An unmanned aircraft's right elevator swings 20° up and down behind a fixed tailplane. Take the hinge axis as datum. The fixed skins end 1 mm ahead of it, where the tailplane is 17.3 to 17.8 mm thick, and the elevator's trailing edge lies 75 mm aft. Along the span it has 540 mm between root and tip. From the inboard end of that space, 5 mm hinge pegs enter at 60, 270 and 480 mm, each reaching 24 mm aft of the axis. A control lever is screwed under it at 12 mm, with M3 screws 22 and 38 mm aft that pass right through. Their heads bear on an aluminium plate on the upper face, 28 x 12 mm and 1.5 mm thick. Full control at 51 m/s puts 43 N on it. Twelve are made each year, for outdoor use.

The tailplane's rear edge hardly changes in thickness along the span, so one constant section serves. That makes the elevator a length of bevelled strip, sawn off at 537 mm, with no tool to pay for at this volume.

Solid cedar is light and stiff, and holds glued hinges. The piece weighs about 0.13 kg. Paint seals it.

The nose is flat, 16.8 mm thick and 3 mm behind the hinge axis; the faces run straight to a 2 mm trailing edge. At 20° the nose's corner swings forward to the hinge axis, which still leaves about 1 mm to the skin's edge.

The hinge holes are 5.1 mm in diameter and 24 mm deep, on the middle of the nose. At their bottoms 3.4 mm of wood remains above and below. The lever's two 3.4 mm holes go right through, square to the upper face, so that the plate and the screw heads seat flat.

The model, in OpenSCAD:

```openscad
// Right elevator. x runs aft from the hinge axis, y outboard along it and z up; the space between root and tip begins at y = 45.

$fn = 96;
eps = 1;

EDGE_LAND = 1;  // half the thickness of a trailing edge
HINGE_GAP = 3;
HINGE_D = 5;
HINGE_DEPTH = 24;
TAIL_ROOT = 45;
TAIL_END = 585;
ELEVATOR_CHORD = 75;
ELEVATOR_NOSE = 8.4;
ELEVATOR_HINGES = [105, 315, 525];
ELEVATOR_HORN_Y = 57;
HORN_SCREWS = [22, 38];
HORN_SCREW_D = 3.4;

ELEVATOR_SPAN = [TAIL_ROOT + 1.5, TAIL_END - 1.5];

// slope of the upper face
lean = atan2(ELEVATOR_NOSE - EDGE_LAND, ELEVATOR_CHORD - HINGE_GAP);

// height of the upper face above the chord line; the lower face mirrors it
function half_thickness(x) = ELEVATOR_NOSE - (x - HINGE_GAP) * tan(lean);

module elevator_section() {
    polygon([
        [HINGE_GAP, ELEVATOR_NOSE],
        [HINGE_GAP, -ELEVATOR_NOSE],
        [ELEVATOR_CHORD, -EDGE_LAND],
        [ELEVATOR_CHORD, EDGE_LAND]
    ]);
}

// A blind hole aft from the nose.
module hinge_hole(y) {
    translate([HINGE_GAP - eps, y, 0])
        rotate([0, 90, 0])
            cylinder(d = HINGE_D + 0.1, h = HINGE_DEPTH + eps);
}

// Square to the upper face, coming out of the lower face at x.
module screw_hole(x) {
    deep = 2 * half_thickness(x) * cos(lean);
    translate([x, ELEVATOR_HORN_Y, -half_thickness(x)])
        rotate([0, lean, 0])
            translate([0, 0, -3])
                cylinder(d = HORN_SCREW_D, h = deep + 3 + eps);
}

difference() {
    translate([0, ELEVATOR_SPAN[1], 0])
        rotate([90, 0, 0])
            linear_extrude(height = ELEVATOR_SPAN[1] - ELEVATOR_SPAN[0])
                elevator_section();

    for (y = ELEVATOR_HINGES)
        hinge_hole(y);

    for (x = HORN_SCREWS)
        screw_hole(x);
}
```
